- Drives or returns the toothed belt of a linear axis; two per machine, 300 a year, the same piece at both ends.
- Belt: HTD 8M, 45 mm wide, 232 mm of travel a turn, up to 5 m/s.
- Datum: the belt's middle plane. Bearings of 50 mm bore, 16 mm wide, have their inner faces 27 mm to either side. A loose cheek with a 50.1 mm bore, 3.5 mm thick at its hub, sits between each bearing and the toothed part.
- An expanding coupling hub grips a 32 mm bore from one end.
- Load: 92 Nm, with 5 kN of belt pull across the axis.
- Everything must pass through an 80 mm housing bore.
- Dry hall with dust; no repainting or oiling in service.

232 mm a turn at 8 mm pitch fixes 29 teeth, and with them an outside diameter of 72.5 mm. The toothed face is 47 mm wide, 2 mm more than the belt.

Stainless 303 turns well and needs no plating, which would change the fit of grooves and journals. The piece is turned from bar in two chuckings, and both journals are ground to 50.012 mm for a tight bearing fit. The grooves have the round 8M form, 3.6 mm deep with 1 mm radii at their entries. They are form-milled, indexed from the ground journals so that teeth and bearings share one axis.

The 32 mm bore runs right through, so either end takes the coupling and one piece serves both positions. It leaves a 9 mm wall under the journals. At 92 Nm the shear stress there is 16 x 92,000 x 50/(π(50⁴ - 32⁴)) = 4.5 MPa. The part is symmetrical and 86 mm long, ending flush with the bearings' outer faces.

CAD program (build123d, mm):

```python
"""Pulley."""

import math
from collections import namedtuple
from build123d import *

PX = (1, 0, 0)
NY = (0, -1, 0)
PZ = (0, 0, 1)
SIDES = (-1, 1)
LEAD_IN = 0.5
BELT_WIDTH = 45
TEETH, PULLEY_OD = 29, 72.5
GROOVE_DEPTH, GROOVE_RADIUS, GROOVE_FLANK, GROOVE_TIP = 3.6, 2.63, 7, 1  # ISO 13050 H8M, for the HTD 8M belt
PULLEY_BORE = 32
PULLEY_FACE = BELT_WIDTH + 2
CHEEK_LENGTH = 3.5
Bearing = namedtuple("Bearing", "bore outside width inner outer")
B6010 = Bearing(50, 80, 16, 60, 71)
BEARING_SPAN, JOURNAL = PULLEY_FACE + 2 * CHEEK_LENGTH, B6010.bore + 0.012  # k5


def turned(profile, centre=(0, 0), mode=Mode.ADD):
    """Revolves (diameter, z) corners about an upright axis."""
    with BuildSketch(Plane((*centre, 0), x_dir=PX, z_dir=NY)) as section:
        Polygon(*[(d / 2, z) for d, z in profile], align=None)
    revolve(section.sketch, Axis((*centre, 0), PZ), mode=mode)


def bore(d, mouth, floor, centre=(0, 0)):
    """An upright bore with a lead-in at its mouth."""
    way = math.copysign(LEAD_IN, floor - mouth)
    turned([(0, mouth), (d + 2 * LEAD_IN, mouth), (d, mouth + way), (d, floor), (0, floor)], centre, Mode.SUBTRACT)


def pulley_profile(stock=0):
    """(diameter, z) from the lower end to the upper; stock is left on the journals for grinding."""
    journal, end = JOURNAL + 2 * stock, BEARING_SPAN / 2 + B6010.width
    half = [(PULLEY_OD, PULLEY_FACE / 2), (journal, PULLEY_FACE / 2), (journal, end - LEAD_IN - stock), (JOURNAL - 2 * LEAD_IN, end)]
    return [(d, -z) for d, z in half[::-1]] + half


def groove_tip(rim):
    """Centre of the radius that leads from a groove's flank onto the land: across, and height over the rim; rim is the pulley's radius, or None for a flat land."""
    flank = math.radians(GROOVE_FLANK)
    start = Vector(0, GROOVE_RADIUS - GROOVE_DEPTH) + Vector(math.cos(flank), -math.sin(flank)) * (GROOVE_RADIUS + GROOVE_TIP)
    up = Vector(math.sin(flank), math.cos(flank))
    if rim is None:
        return start + up * ((-GROOVE_TIP - start.Y) / up.Y)
    out = start + Vector(0, rim)
    return start + up * (math.sqrt(out.dot(up) ** 2 - out.length**2 + (rim - GROOVE_TIP) ** 2) - out.dot(up))


def tooth_gap(rim=None):
    """The round H8M groove with its rounded entries, open toward +y; the land lies at y = 0."""
    tip, flank = groove_tip(rim), math.radians(GROOVE_FLANK)
    normal, outward = Vector(math.cos(flank), -math.sin(flank)), (tip + Vector(0, rim)).normalized() if rim else Vector(0, 1)
    right = [Vector(0, GROOVE_RADIUS - GROOVE_DEPTH) + normal * GROOVE_RADIUS, tip - normal * GROOVE_TIP, tip + outward * GROOVE_TIP, tip + outward * 2 * GROOVE_TIP]
    left = [Vector(-point.X, point.Y) for point in right]
    with BuildSketch() as gap:
        with BuildLine():
            ThreePointArc(left[0], (0, -GROOVE_DEPTH), right[0])
            for side in (left, right):
                wall = Line(side[0], side[1])
                TangentArc(side[1], side[2], tangent=wall % 1)
            Polyline(*left[2:], *right[:1:-1])
        make_face()
    return gap.sketch


end = pulley_profile()[-1][1]
with BuildPart() as part:
    turned([(0, -end), *pulley_profile(), (0, end)])
    for s in SIDES:
        bore(PULLEY_BORE, s * end, 0)
    with BuildSketch():
        with PolarLocations(PULLEY_OD / 2, TEETH):
            add(tooth_gap(PULLEY_OD / 2), rotation=-90)
    extrude(amount=BEARING_SPAN / 2, both=True, mode=Mode.SUBTRACT)

result = part.part
```
